This member carries a drone's motor at the end of a folding arm. Lengths are from its root end.
- Root: bonded over a spigot 22.8 mm across and 28 long, with a 3 mm dowel right across at 7 mm.
- Tip: a two-part clamp grips a 25 mm diameter from 234 to 241 mm and from 256 to 266 mm. A 2 mm dowel in the clamp enters from above at 238 mm, square to the root's dowel.
- A locking collar slides on over the tip. It holds a rubber ring with a bore of 24.5 mm in its groove, which must not be cut by any edge that it passes.
- Three 3 mm motor leads run inside.
- Thrust is 25 N at 301 mm, and 50 N as proof.
- Outdoors, light; 1,800 a year.

Spigot and clamp settle the section: a standard 25 x 23 mm tube, here in phenolic laminate, sawn to 266 mm.

The rubber ring decides the tip's edge, and the root is made alike, so that the tube fits the drilling jig either way round. Each end is turned to a 15° lead-in, 1.5 mm long, that starts at 24.2 mm across, under the ring's 24.5. Both of its edges are rounded. The ring also passes the small dowel's holes, so these are countersunk to 2.5 mm. The dowel holes have 0.1 mm of play, and all are drilled in one V-block jig, so that the motor stands true to the hinge.

The motor leads leave over the bore's edge at the tip, which if left sharp can chafe through their insulation in flight. It is rounded by 0.3 mm, for which the 0.6 mm end face has room, and the root's likewise, as either end may become the tip in the jig.

Just past the spigot, the proof load bends the tube with 50 × 273 = 13,650 N mm. Over a section modulus of 435 mm³ that is 31 MPa, which this laminate bears.

Stiffness is the weak side. At about 7 GPa the motor rises 4.5 mm at full thrust. Carbon tube of the same size would be much stiffer.

CAD program (FreeCAD, mm):

```python
"""Arm tube."""

from math import cos, radians, sin, tan
import FreeCAD as App
import Part
from FreeCAD import Vector

WHEELBASE = 950
RISE = 4  # the arms' slope toward their tips
PIVOT_R = 148  # from the hub's centre to an arm's pivot
AXIS_UP = 4  # the arm's axis above its pivot
DOWEL_D, DOWEL_PLAY = 3, 0.1  # a cross pin is pressed into its spigot while the epoxy is wet, and ends flush with both walls of the tube
TUBE_D, TUBE_WALL = 25, 1
CROSS_PIN_IN = 7  # from the tube's end
THREAD_END = 27
RAMP_L, RAMP_ANGLE, RAMP_BLEND, RAMP_EDGE = 1.5, 15, 2, 0.2
BORE_EDGE = 0.3  # rounds both ends of the bore, as the motor leads leave over the tip's
ARM_TUBE_L = 266
MOUNT_T = 4
SPLIT = 1
LUG_X = (-63.5, -41.5)
KEY_D = 2
KEY_MOUTH = 2.5  # the dowel's hole in the tube is countersunk, as the collar's O-ring passes over it
MOUNT_TOP = SPLIT / 2 + MOUNT_T
MOTOR_X = (WHEELBASE / 2 - PIVOT_R + (AXIS_UP + MOUNT_TOP) * sin(radians(RISE))) / cos(radians(RISE))
KEY_AT = MOTOR_X + LUG_X[0] - THREAD_END  # from the root end of the tube
RAMP_D = TUBE_D - 2 * RAMP_L * tan(radians(RAMP_ANGLE))  # at its small end, under the bore of the O-ring in its groove


def outline(corners):
    """A face in the XZ plane through corners (x, z, radius), counterclockwise."""
    points = [Vector(x, 0, z) for x, z, radius in corners]
    edges = []
    arcs = []
    for i, (x, z, radius) in enumerate(corners):
        p = points[i]
        back = (points[i - 1] - p).normalize()
        ahead = (points[(i + 1) % len(points)] - p).normalize()
        half = back.getAngle(ahead) / 2
        reach = radius / tan(half)
        middle = p + (back + ahead).normalize() * (radius / sin(half) - radius)
        arcs.append((p + back * reach, middle, p + ahead * reach))
    for i, (start, middle, end) in enumerate(arcs):
        edges.append(Part.Arc(start, middle, end).toShape())
        edges.append(Part.LineSegment(end, arcs[(i + 1) % len(arcs)][0]).toShape())
    return Part.Face(Part.Wire(edges))


r, bore = TUBE_D / 2, TUBE_D / 2 - TUBE_WALL
wall = outline([
    (bore, 0, BORE_EDGE), (RAMP_D / 2, 0, RAMP_EDGE), (r, RAMP_L, RAMP_BLEND),
    (r, ARM_TUBE_L - RAMP_L, RAMP_BLEND), (RAMP_D / 2, ARM_TUBE_L, RAMP_EDGE), (bore, ARM_TUBE_L, BORE_EDGE)])
pipe = wall.revolve(Vector(0, 0, 0), Vector(0, 0, 1), 360)

pipe = pipe.cut(Part.makeCylinder(
    (DOWEL_D + DOWEL_PLAY) / 2, 2 * TUBE_D, Vector(0, -TUBE_D, CROSS_PIN_IN), Vector(0, 1, 0)))
pipe = pipe.cut(Part.makeCylinder(
    (KEY_D + DOWEL_PLAY) / 2, 2 * TUBE_D, Vector(-TUBE_D, 0, KEY_AT), Vector(1, 0, 0)))
sink = KEY_MOUTH / 2 + 1  # a 90 degree countersink, begun 1 mm outside the tube
for side in (1, -1):
    pipe = pipe.cut(Part.makeCone(sink, 0, sink, Vector(side * (r + 1), 0, KEY_AT), Vector(-side, 0, 0)))

result = pipe
Part.show(result)
```
